- Closes the rear of a tractor's electrical cabinet, which holds the power and control units.
- Opening: 516 x 440 mm between the cabinet's walls. The door should end flush with their edges.
- Behind the opening a steel ledge, 4 mm thick, runs all round. It reaches about 10 mm in from the walls, and 14 mm at a boss round each of the door's screws. Its face is 4 mm below the walls' edges.
- A foam seal, glued round the door's inner face, presses on the ledge and its bosses. It is 3 mm thick when free and works at 2 mm.
- No load but the seal's pressure and an occasional knock.
- Damp air and splash. Opened for service only, with hand tools.
- 60 a year.

Of the 4 mm between ledge and edge, the squeezed seal takes 2 mm. A sheet 2 mm thick fills the rest and lies flush. Since the ledge supports its whole border, the door needs no folded rim. It is a flat laser-cut blank of DC01, painted.

At 514 x 438 mm it has 1 mm of play on every side, enough for paint and for a cabinet that is welded slightly out of square.

Service is rare, so screws do instead of hinges and a lock. Twelve M4 screws go into the ledge through 4.5 mm holes, 7 mm in from the edge. There are three along each side, at most 170 mm apart, which keeps the thin sheet from bowing off the foam between them. Corners are rounded at 2 mm. The door weighs about 3.5 kg, so one hand can hold it while the screws go in.

The part in build123d (millimetres):

```python
"""Cabinet door."""

from build123d import *

SHEET = 2
DOOR_PLAY, DOOR_EDGE = 1, 7  # round each inset door, and from its edge to its screws
CABINET = (520, 444, 108)
CABINET_DOOR = (CABINET[0] - 2 * (SHEET + DOOR_PLAY), CABINET[1] - 2 * (SHEET + DOOR_PLAY))
CLEAR = {3: 3.4, 4: 4.5, 5: 5.5, 6: 6.6, 8: 9, 10: 11, 12: 13.5}
CUT = Mode.SUBTRACT
SIDES = (1, -1)


def round_door(size, xs, ys):
    """The screws of a door: at xs along its top and bottom, and at ys up its sides."""
    x, y = [side / 2 - DOOR_EDGE for side in size]
    return [(u, s * y) for s in SIDES for u in xs] + [(s * x, v) for s in SIDES for v in ys]


def door_plate(size, screws):
    with BuildSketch() as sketch:
        RectangleRounded(*size, 2)
        with Locations(*screws):
            Circle(CLEAR[4] / 2, mode=CUT)
    extrude(sketch.sketch, amount=SHEET)


DOOR_SCREWS = round_door(CABINET_DOOR, (-170, 0, 170), (-140, 0, 140))

with BuildPart() as door:
    door_plate(CABINET_DOOR, DOOR_SCREWS)

result = door.part
```
